Subject: the piece on which a steel coil's bore rests when our tong lifts it. Each carries half of 25 t, so 123 kN, and is dragged along the bore at every pick-up. Bores are 508 or 610 mm.

It sits on the flat top of a leg's toe. Datum is the middle of that seat, with x along the bore and y across. The seat is 100 mm wide in y. In x it ends 43 mm inward, and 42 mm outward it meets a wall 38 mm high. It has four M10 threads at (±22, ±30). In the centre a vertical sensing pin of 13.8 mm diameter slides up through the piece to touch the coil; the pin's 20 mm collar must be stopped from below, at seat level. No screw may touch the coil. It must be replaceable on site. We use 20 a year.

The crown must never bear on its edges, or it will dent the inner wraps. I give it a radius of 240 mm, just under the 254 mm of the smaller bore. Contact then stays in the middle, at roughly 134 MPa on a 508 mm bore and 263 MPa on 610 mm.

That holds across the bore only. Along it the crown is straight and bears right out to both ends. Left sharp, those two edges and the mouths of the pin's hole and the four counterbores would score and dent the wraps as the saddle is dragged. The counterbores begin 21 mm from the middle, where a coil that has rolled a little bears too. So the two end edges of the crown have a radius of 3 mm and the five mouths one of 1 mm. This shortens the contact from 66 to 58 mm beside the hole, and the pressures above allow for it; with sharp edges they would be about 125 and 245 MPa.

The block is 80 mm long, which clears the wall by 2 mm, and 250 mm wide, so a coil that rolls a little still finds the curve. It is 52 mm high in the middle and 17 mm at the ends.

Dragging decides the material: wear plate of 450 HB. The curved outline is cut by water jet with 3 mm to spare on the crown, which is then milled to its radius: a flame would heat so small a block right through and soften it, and even a jet's cut through 80 mm can lean by some tenths of a millimetre, which would put the load on one end. The foot is faced, the holes are drilled, and the crown's end edges and the mouths are rounded. Four M10 screws sit in 18 mm counterbores with their seats 36 mm above the foot. Their heads stay about 3 mm or more below the crown, and the saddle can be changed from above. The central hole is 14 mm: it guides the sensing pin with 0.2 mm of play and stops its 20 mm collar.

The model, in CadQuery:

```python
"""Saddle."""

import math

import cadquery as cq

CLEAR = {4: 4.5, 5: 5.5, 6: 6.6, 8: 9, 10: 11, 12: 13.5}
COUNTERBORE = {8: (15, 9), 10: (18, 11), 12: (20, 13)}
SADDLE_T = 80
SADDLE_W = 250
SADDLE_H = 52
SADDLE_R = 240
SADDLE_END_R, SADDLE_MOUTH_R = 3, 1  # the crown's ends and its holes' mouths are dragged along the coil's bore
SADDLE_SCREWS, SADDLE_SEAT = [(x, y) for x in (-22, 22) for y in (-30, 30)], 36
PLUNGER_BORE = 14

side_h = SADDLE_H - SADDLE_R + math.sqrt(SADDLE_R**2 - (SADDLE_W / 2) ** 2)

part = (
    cq.Workplane("YZ")
    .moveTo(-SADDLE_W / 2, 0)
    .lineTo(SADDLE_W / 2, 0)
    .lineTo(SADDLE_W / 2, side_h)
    .threePointArc((0, SADDLE_H), (-SADDLE_W / 2, side_h))
    .close()
    .extrude(SADDLE_T / 2, both=True)
    .edges("%CIRCLE")
    .fillet(SADDLE_END_R)
)

part = (
    part.copyWorkplane(cq.Workplane("XY", origin=(0, 0, SADDLE_H)))
    .hole(PLUNGER_BORE)
    .copyWorkplane(cq.Workplane("XY", origin=(0, 0, SADDLE_H)))
    .pushPoints(SADDLE_SCREWS)
    .cboreHole(CLEAR[10], COUNTERBORE[10][0], SADDLE_H - SADDLE_SEAT)
)

# the holes' mouths in the crown
mouths = cq.selectors.BoxSelector(
    (-SADDLE_T / 2, -SADDLE_W / 4, SADDLE_SEAT + 1),
    (SADDLE_T / 2, SADDLE_W / 4, SADDLE_H + 1),
    boundingbox=True,
)
result = part.edges(mouths).fillet(SADDLE_MOUTH_R)
```
